This is the innermost of the nested shafts in a robot's wrist, and it drives the last axis. All positions run back from the point where the bevel gears' axes cross.

- Bevel gear: 16 mm bore, hub from 18 to 30, keyway for a 4 × 4 × 10 key.
- Needle thrust bearing, 25 mm bore: from 30 to 34, against the nose of the hollow shaft round yours.
- Hollow shaft: two drawn-cup needle bearings for a 25 mm shaft, at 34 to 50 and 359 to 375. They have no inner rings. Its bore between them is 26, and it ends at 375. Your shaft must not slide forward out of it.
- Drive tube: starts at 382, bore 24.03, slotted for an 8 × 5 × 28 key, free to slide.

Peak torque is 35 N m, speed up to 2,740 rpm, in grease. 40 a year.

Because the needles run straight on the shaft, their tracks must be hard. I turn it from 16MnCr5, case harden it, and grind the two 25 mm races and the seats of gear and tube. It is 407 long and slender, so it is turned against a tailstock.

Between the races it drops to 24.2. That leaves 0.9 mm all round inside the hollow shaft, and nothing there needs grinding.

The tip is 16.026, for a shrunk gear with a key, and has an M5 thread for a retaining screw. It is the weakest place: the key seat leaves a 13.6 mm core, and 35 N m gives 71 MPa.

At the rear, 24 mm fits the tube with 0.03 of play, and the long key lets it slide. A groove 1.3 wide at 376 takes a circlip, which holds a thin thrust washer behind the hollow shaft and keeps the spindle from moving forward.

The model, in FreeCAD:

```python
"""Spindle."""

import FreeCAD as App
import Part
from FreeCAD import Vector
import math

PITCH = {3: 0.5, 4: 0.7, 5: 0.8, 6: 1, 8: 1.25, 10: 1.5, 12: 1.75, 16: 2, 18: 1, 20: 2.5}
MOTOR_SHAFT = 24
SHRUNK = 0.026
J4_FACE, J4_LONG = 390, 75  # behind the wrist centre
NEEDLE_BEARING = (25, 32, 16)
NECK_END = J4_FACE - J4_LONG
SMALL_MITRE = (20, 10, 16, 18, 30)
THRUST_BEARING = (25, 42, 4)
QUILL_NOSE = SMALL_MITRE[4] + THRUST_BEARING[2]
QUILL_END = NECK_END + 60
IDLER_TIP = 17.95
SPINDLE = [(IDLER_TIP, 16 + SHRUNK), (30, NEEDLE_BEARING[0]), (QUILL_NOSE + NEEDLE_BEARING[2], 24.2), (NECK_END + 44, NEEDLE_BEARING[0]), (NECK_END + 65, MOTOR_SHAFT), (NECK_END + 110, 0)]
SPINDLE_GROOVE = (QUILL_END + 1, 1.3, 23.9)  # start, width, diameter, DIN 471: its circlip holds a thrust washer behind the quill
IDLER_HOLE = (5, 9)  # screw, thread length
LONG_KEY, SHORT_KEY = (8, 5, 28), (4, 4, 10)
SPINDLE_KEYS = [(SHORT_KEY, 24, 5.6), (LONG_KEY, NECK_END + 87, 9)]


def spun(points):
    """Revolves (radius, height) points about z."""
    corners = [Vector(r, 0, z) for r, z in points]
    face = Part.Face(Part.makePolygon(corners + corners[:1]))
    return face.revolve(Vector(0, 0, 0), Vector(0, 0, 1), 360)


def contour(steps, lead=0.5):
    """(radius, z) along steps of (z, diameter from there on), with a lead-in on every edge that stands out."""
    points = []
    broken = lambda step: step if step < 2 * lead else lead
    for k, ((z0, d), (z1, _)) in enumerate(zip(steps, steps[1:])):
        r = d / 2
        before = lead if k == 0 else broken((d - steps[k - 1][1]) / 2)
        after = lead if k == len(steps) - 2 else broken((d - steps[k + 1][1]) / 2)
        points += [(r - before, z0), (r, z0 + before)] if before > 0 else [(r, z0)]
        points += [(r, z1 - after), (r - after, z1)] if after > 0 else [(r, z1)]
    return [p for k, p in enumerate(points) if k == 0 or math.dist(p, points[k - 1]) > 1e-6]


def turned(steps):
    """Revolves a lathe piece about z from its steps outside."""
    return spun(contour(steps) + [(0, steps[-1][0]), (0, steps[0][0])])


def tapped(screw, length, z):
    """The tool for a tapped hole that runs up from z."""
    r, wide = round(screw - PITCH[screw], 1) / 2, screw / 2
    depth = length + 3 * PITCH[screw]
    return spun([(0, z), (wide, z), (wide, z + length), (r, z + length), (r, z + depth), (0, z + depth + 0.6 * r)])


def key_seat(key, middle, floor):
    """A round-ended key along z, from its floor outwards along x."""
    wide, high, long = key
    r = wide / 2
    low, top = middle - long / 2, middle + long / 2
    a, b = Vector(floor, -r, low + r), Vector(floor, r, low + r)
    c, d = Vector(floor, r, top - r), Vector(floor, -r, top - r)
    wire = Part.Wire([
        Part.Arc(a, Vector(floor, 0, low), b).toShape(),
        Part.LineSegment(b, c).toShape(),
        Part.Arc(c, Vector(floor, 0, top), d).toShape(),
        Part.LineSegment(d, a).toShape(),
    ])
    return Part.Face(wire).extrude(Vector(high, 0, 0))


def make_spindle():
    start, wide, d = SPINDLE_GROOVE
    spindle = turned(SPINDLE)
    spindle = spindle.cut(tapped(*IDLER_HOLE, IDLER_TIP))
    for key, middle, floor in SPINDLE_KEYS:
        spindle = spindle.cut(key_seat(key, middle, floor))
    groove = spun([(d / 2, start), (d, start), (d, start + wide), (d / 2, start + wide)])
    return spindle.cut(groove)


result = make_spindle()
Part.show(result)
```
